Two of these upright cheeks hold the flight camera at a quadcopter's nose. Datum: inner face of the lower guard plate at the slot's centre, X forward, Y up, mm.

- Guard plates: 1.5 thick, inner faces at y 0 and 25, front edges at x 8.8; slots 5.2 x 2.9 at x 0; pulled together by screws beside them.
- The cheek must fit either way up, without rattling or standing out of the slots. Sheet thickness varies by up to 0.2.
- M2 cross spacers, 3.5 across, at (22.3, 21.7) and (13.5, -2.5). A wall must not touch them first.
- Soft camera insert: oval seat 17.8 x 11.8 and 2.5 deep, with a 0.8 nub in the middle of each side and end. Tilt axis at (15.2, 10.7); oval centred 3 behind it, long axis 10 degrees nose-down. Its flange overlaps the seat by 1.9.
- Wall knock: 150 N rearward on the front edge.
- 4,000 a year.

The seat depth and slot width point to 2.5 mm sheet. FR4, drilled and routed, gives the profile, seat and holes without tooling.

To fit either way up, the tabs and shoulders are the same at both ends. The shoulders are 25.1 mm apart, 0.1 more than the guard plates, so the nose screws nip the cheek. Tabs are 5 mm long and reach 1.3 mm into the 1.5 mm plates, so a thin plate still covers them. Reliefs of 0.6 mm radius at the tab roots let the shoulders seat.

The front edge is an arc of 20 mm radius that reaches x 26.9, nearly 3 mm ahead of the upper spacer, so the laminate meets the wall. It leaves 5.3 mm in front of the seat. If that strip alone carried the knock over 25 mm, 150 x 25 / 4 = 940 N mm on 11.7 mm³ gives 80 MPa, well within FR4.

A window behind the seat saves weight and leaves a 5.2 mm spine. The rim between is at least 3.1 mm, enough for the flange.

CAD program (build123d, mm):

```python
"""Cage plate."""

from math import atan2, cos, degrees, radians, sin, sqrt
from build123d import *

PLATE_T = 1.5  # unclad sheet, ordered in these thicknesses
CAGE_T = 2.5
FINE_R = 0.6  # inside corners for a 1 mm cutter
LEAD_IN = 0.3  # on tabs and plugs
SCREW_HOLE = 2.2
POST_L = 25
END_POST_Y = 53.7
NOSE_Y = 62.5
TAB_L = 5
TAB_PLAY = 0.2  # in the slots of both guard plates
SHEET_TOLERANCE = 0.2  # on the laminate's thickness; the slots and the tabs leave room for it
CAGE_NIP = 0.05  # each shoulder stands proud of the standoffs, so that the nose screws clamp the cage
CAGE_HEEL = 8.7
CAGE_WAIST = 5.7
CAGE_FRONT_R = 20
CAGE_BROW_R = 18
BOSS_R = 2.6
UPPER_CROSS = (22.3, 21.7)
LOWER_CROSS = (13.5, -2.5)
CAGE_SPINE = 5.2
CAGE_WINDOW_TOP = 21.2
CAGE_RIM_R = 9
PIVOT = (15.2, 10.7)
INSERT_LEAN = 10
INSERT_CENTRES = 6
INSERT_W = 11.8
NUB_R = 1
NUB_H = 0.8


def polar(centre, radius, angle):
    return (centre[0] + radius * cos(radians(angle)), centre[1] + radius * sin(radians(angle)))


def bearing(start, end):
    return degrees(atan2(end[1] - start[1], end[0] - start[0]))


def crossing(a, radius_a, b, radius_b):
    """The point at these distances from a and b, left of the line from a to b."""
    span = Vector(b) - Vector(a)
    along = (radius_a**2 - radius_b**2 + span.length**2) / (2 * span.length)
    return polar(a, radius_a, bearing(a, b) + degrees(atan2(sqrt(radius_a**2 - along**2), along)))


def pair(x, y):
    return [(-x, y), (x, y)]


def sharp(sketch, near=None, within=0):
    """The sharp corners of a sketch being built: all, or those within a distance of some points."""
    ends = [(edge.position_at(end), edge.tangent_at(end)) for edge in sketch.edges() for end in (0, 1)]
    found = []
    for vertex in sketch.vertices():
        at = Vector(vertex)
        ways = [way for end, way in ends if (end - at).length < 1e-4]
        if abs(ways[0].dot(ways[1])) < 0.9999 and (near is None or any((at - Vector(p)).length < within for p in near)):
            found.append(vertex)
    return found


CAGE_FRONT = crossing(LOWER_CROSS, CAGE_FRONT_R - BOSS_R, UPPER_CROSS, CAGE_FRONT_R - BOSS_R)  # centre of the plates' front edge


def insert_seat(grip=0):
    """The oval with four nubs that keys an insert, about the tilt axis."""
    length = INSERT_CENTRES + INSERT_W
    with BuildSketch() as seat:
        with Locations((-INSERT_CENTRES / 2, 0)):
            SlotCenterToCenter(INSERT_CENTRES, INSERT_W + grip)
            across, along = INSERT_W / 2 + NUB_R - NUB_H, length / 2 + NUB_R - NUB_H
            with Locations((0, across), (0, -across), *pair(along, 0)):
                Circle(NUB_R - grip / 2, mode=Mode.SUBTRACT)
        fillet(sharp(seat), FINE_R + grip / 2)
    return seat.sketch


tongue = NOSE_Y - END_POST_Y
chin = (tongue + TAB_PLAY, -PLATE_T)
base, crown = -CAGE_NIP, POST_L + CAGE_NIP
toe = SHEET_TOLERANCE - PLATE_T
peak = POST_L - toe
brow = crossing((tongue, crown), CAGE_BROW_R, UPPER_CROSS, CAGE_BROW_R + BOSS_R)
back = [(-CAGE_HEEL, crown), (-CAGE_WAIST, POST_L / 2), (-CAGE_HEEL, base)]
with BuildPart() as plate:
    with BuildSketch() as outline:
        with BuildLine():
            throat = crossing(LOWER_CROSS, BOSS_R, chin, sqrt((Vector(LOWER_CROSS) - Vector(chin)).length ** 2 - BOSS_R**2))
            low, high = (polar(boss, BOSS_R, bearing(CAGE_FRONT, boss)) for boss in (LOWER_CROSS, UPPER_CROSS))
            crest = polar(UPPER_CROSS, BOSS_R, bearing(UPPER_CROSS, brow))
            Polyline(back[-1], (chin[0], base), chin, throat)
            RadiusArc(throat, low, -BOSS_R)
            RadiusArc(low, high, -CAGE_FRONT_R)
            RadiusArc(high, crest, -BOSS_R)
            RadiusArc(crest, (tongue, crown), CAGE_BROW_R)
            Line((tongue, crown), back[0])
            spine = ThreePointArc(*back)
        make_face()
        with Locations((0, toe)):  # both tabs
            Rectangle(TAB_L, peak - toe, align=(Align.CENTER, Align.MIN))
        chamfer(sharp(outline, pair(TAB_L / 2, toe) + pair(TAB_L / 2, peak), LEAD_IN), LEAD_IN)
        with Locations(*pair(TAB_L / 2 + FINE_R, base), *pair(TAB_L / 2 + FINE_R, crown), (chin[0] - FINE_R, base)):  # corner reliefs
            Circle(FINE_R, mode=Mode.SUBTRACT)
    extrude(amount=CAGE_T)
    extrude(Pos(PIVOT) * Rot(Z=-INSERT_LEAN) * insert_seat(), CAGE_T, mode=Mode.SUBTRACT)
    with BuildSketch() as window:  # between the spine and the insert's rim, with rounded tips
        rim = polar(PIVOT, INSERT_CENTRES, 180 - INSERT_LEAN)
        hub, spine_r = tuple(spine.arc_center)[:2], spine.radius + CAGE_SPINE
        lower_tip = crossing(hub, spine_r + FINE_R, rim, CAGE_RIM_R + FINE_R)
        rise = CAGE_WINDOW_TOP - FINE_R - rim[1]
        upper_tip = (rim[0] - sqrt((CAGE_RIM_R + FINE_R) ** 2 - rise**2), rim[1] + rise)
        with BuildLine():
            corner = (hub[0] + sqrt(spine_r**2 - (CAGE_WINDOW_TOP - hub[1]) ** 2), CAGE_WINDOW_TOP)
            rim_low, rim_high = (polar(rim, CAGE_RIM_R, bearing(rim, tip)) for tip in (lower_tip, upper_tip))
            spine_low = polar(hub, spine_r, bearing(hub, lower_tip))
            RadiusArc(corner, spine_low, spine_r)
            RadiusArc(spine_low, rim_low, -FINE_R)
            RadiusArc(rim_low, rim_high, CAGE_RIM_R)
            RadiusArc(rim_high, (upper_tip[0], CAGE_WINDOW_TOP), -FINE_R)
            Line((upper_tip[0], CAGE_WINDOW_TOP), corner)
        make_face()
        fillet(sharp(window), FINE_R)
    extrude(amount=CAGE_T, mode=Mode.SUBTRACT)
    with Locations(UPPER_CROSS, LOWER_CROSS):
        Hole(SCREW_HOLE / 2)

result = plate.part
```
